A spice mill's shaft turns at 60 rpm in two of these, one at each end of a plastic hub, so 200,000 are needed a year. The journal is 5.45 mm across. The hub has an 8.6 mm reamed bore that opens, with a 0.2 chamfer at its mouth, into a recess 10.9 across and 1.5 deep; on the recess floor a flat stands 1.1 high, 4.55 from the axis, with a 2.2 mm opening in its middle. A steel washer, 10.3 across, turns against the outer face with up to 100 N of thrust (330 N at rest, with the adjuster forced), and a jam can push the journal sideways with 380 N. It runs dry, among spice dust, at up to 40 °C. Any radial play here appears 3.4 times larger at the grinding cone, where the bushes may cause no more than 0.2 mm.

Acetal runs dry against steel. The 10.3 mm flange fills the recess depth of 1.5 mm, so the washer rubs on the flange and stays clear of the hub's flat. The face carries about 2 MPa at 100 N and 6 at 330, and the bore about 18 at 380 N.

Play decides the process. The body is 8.57 mm in the 8.6 bore and the bush's own bore is 5.5 on the 5.45 journal: 0.015 + 0.025 = 0.04 mm a side, or 0.14 at the cone. A moulded fit would be too loose, so the bush is moulded with stock, and body and bore are turned in one chucking, which also keeps them concentric.

A flat on the flange, 4.4 mm from the axis, keys it in the recess. The mould's gate sits on that flat, where its scar falls in the hub's opening. The body is 3 mm long, and its edges are chamfered 0.3 for easy entry.

CAD program (CadQuery, mm):

```python
"""Hub bush. z = 0 is the face of the flange that lies on the hub"""

import cadquery as cq

FLANGE_D, FLANGE_T, BUSH_BORE, BUSH_CHAMFER = 10.3, 1.5, 5.5, 0.3
BUSH_FLAT = 4.4
BUSH_D, BUSH_L, BUSH_PLAY, BUSH_FILLET = 8.6, 3, 0.03, 0.2  # turned to slip into the reamed hub

body_r = (BUSH_D - BUSH_PLAY) / 2
bore_r = BUSH_BORE / 2

bush = (
    cq.Workplane("XZ")
    .moveTo(bore_r + BUSH_CHAMFER, -FLANGE_T)
    .lineTo(FLANGE_D / 2, -FLANGE_T)
    .lineTo(FLANGE_D / 2, 0)
    .lineTo(body_r + BUSH_FILLET, 0)
    .tangentArcPoint((-BUSH_FILLET, BUSH_FILLET))
    .lineTo(body_r, BUSH_L - BUSH_CHAMFER)
    .lineTo(body_r - BUSH_CHAMFER, BUSH_L)
    .lineTo(bore_r + BUSH_CHAMFER, BUSH_L)
    .lineTo(bore_r, BUSH_L - BUSH_CHAMFER)
    .lineTo(bore_r, -FLANGE_T + BUSH_CHAMFER)
    .close()
    .revolve(360, (0, 0), (0, 1))
)

beyond_flat = (
    cq.Workplane("YZ", origin=(BUSH_FLAT, 0, 0))
    .rect(2 * FLANGE_D, 2 * FLANGE_D)
    .extrude(FLANGE_D)
)

result = bush.cut(beyond_flat)
```
